Closes the top of a gripper's round base, 70 mm across, and carries the palm. Angles are from x, radii from the centre.

- Base: three pillars with M2.5 threads at radius 28.5 mm, at 284°, 44° and 164°. Gear modules lie right under the lid.
- Fingers: hubs 21 mm across turn at radius 26.5 mm, at 225°, 345° and 105°, each with an arm 17 mm wide pointing outward. From there they swing −60 to +60°, −50 to +70° and −70 to +50°. They are in place before the lid.
- Palm: its posts stand on a flat foot on top and are held by M2 screws from below, at radius 3.4 mm, at 285°, 45° and 165°.
- Load on the palm: 150 N down, or 100 N sideways 50 mm above the lid.
- Dry room; 150 a year.

The fingers decide the outline. Each sweep, with 0.7 mm of clearance, is cut out to the rim, so the lid can be lowered past hubs that are already there. What remains is a hub with three legs to the pillars.

A sideways knock makes 5 N m, so a pillar screw holds up to 5 / (1.5 × 0.0285) = 117 N. The lid is 2.2 mm thick, and its narrowest leg is about 22.7 mm wide at 10 mm from the centre, where it sees 117 × 18.5 / 18.3 = 118 MPa. 7075 takes that with a wide margin and lets the lid stay thin.

Screws are countersunk on both faces: M2.5 from above, M2 from below so that their heads clear the modules. The lid is also cut back behind the posts, with 3.1 mm corners. It is milled from plate and the upper rim gets a 0.8 mm chamfer.

The model, in OpenSCAD:

```openscad
// Top lid.

$fn = 96;
eps = 0.01;

CLEAR = [[2, 2.2], [2.5, 2.9]];
SINK = [[2, 3.9], [2.5, 5.7]];  // countersinks
FINGERS = [225, 345, 105];
ROOT_R = 26.5;
SWIVEL_Z = 129.3;
SWIVEL_RANGES = [[-60, 60], [-50, 70], [-70, 50]];
SIDE_Z = 10.5;
BASE_D = 70;
TOWER_Z = SWIVEL_Z + SIDE_Z;
BASE_TOP = 142;
NOTCH_R = 11.2;
NOTCH_HALF = 9.2;
PILLAR_ANGLE = 59;
PILLAR_SCREW_R = 28.5;
LID_CHAMFER = 0.8;
LID_BAY = [14, 14.5];  // the lid is cut back behind the palm posts
POST_R = 3.4;
POST_ANGLE = 285;
POST_ANGLES = [for (k = [0:2]) POST_ANGLE + 120 * k];
POSTS = [for (angle = POST_ANGLES) polar(POST_R, angle)];

function polar(radius, angle, about = [0, 0]) =
    about + radius * [cos(angle), sin(angle)];

// A countersunk hole going down from a mouth at the origin.
module countersunk(size, depth) {
    sink = lookup(size, SINK);
    clear = lookup(size, CLEAR);
    rotate_extrude()
        polygon([
            [0, eps],
            [sink / 2, eps],
            [sink / 2, 0],
            [clear / 2, -(sink - clear) / 2],
            [clear / 2, -depth - eps],
            [0, -depth - eps]
        ]);
}

module panel(x, y, corner) {
    offset(r = corner) offset(delta = -corner)
        translate([x[0], y[0]])
            square([x[1] - x[0], y[1] - y[0]]);
}

// All that a finger's hub and arm sweep, with clearance, and on out past the rim.
module notch_outline(finger) {
    angle = FINGERS[finger];
    low = SWIVEL_RANGES[finger][0];
    high = SWIVEL_RANGES[finger][1];
    axis = polar(ROOT_R, angle);
    near = [for (a = [low - 90, high + 90]) polar(NOTCH_HALF, angle + a, axis)];
    far = [polar(24, angle + low, near[0]), polar(24, angle + high, near[1])];
    polygon([near[0], far[0], polar(60, angle), far[1], near[1]]);
    translate(axis) circle(NOTCH_R);
}

PILLAR_ANGLES = [for (a = FINGERS) a + PILLAR_ANGLE];
LID_SCREWS = [for (a = PILLAR_ANGLES) polar(PILLAR_SCREW_R, a)];

module top_lid() {
    thickness = BASE_TOP - TOWER_Z;
    difference() {
        rotate_extrude($fn = 360)
            polygon([
                [0, 0],
                [BASE_D / 2, 0],
                [BASE_D / 2, thickness - LID_CHAMFER],
                [BASE_D / 2 - LID_CHAMFER, thickness],
                [0, thickness]
            ]);

        translate([0, 0, -eps])
            linear_extrude(thickness + 2 * eps) {
                for (finger = [0:2])
                    notch_outline(finger);
                panel([-10, LID_BAY[0]], [LID_BAY[1], BASE_D], 3.1);
            }

        for (p = LID_SCREWS)
            translate([p[0], p[1], thickness])
                countersunk(2.5, thickness);

        for (p = POSTS)
            translate([p[0], p[1], 0])
                mirror([0, 0, 1])
                    countersunk(2, thickness);
    }
}

top_lid();
```
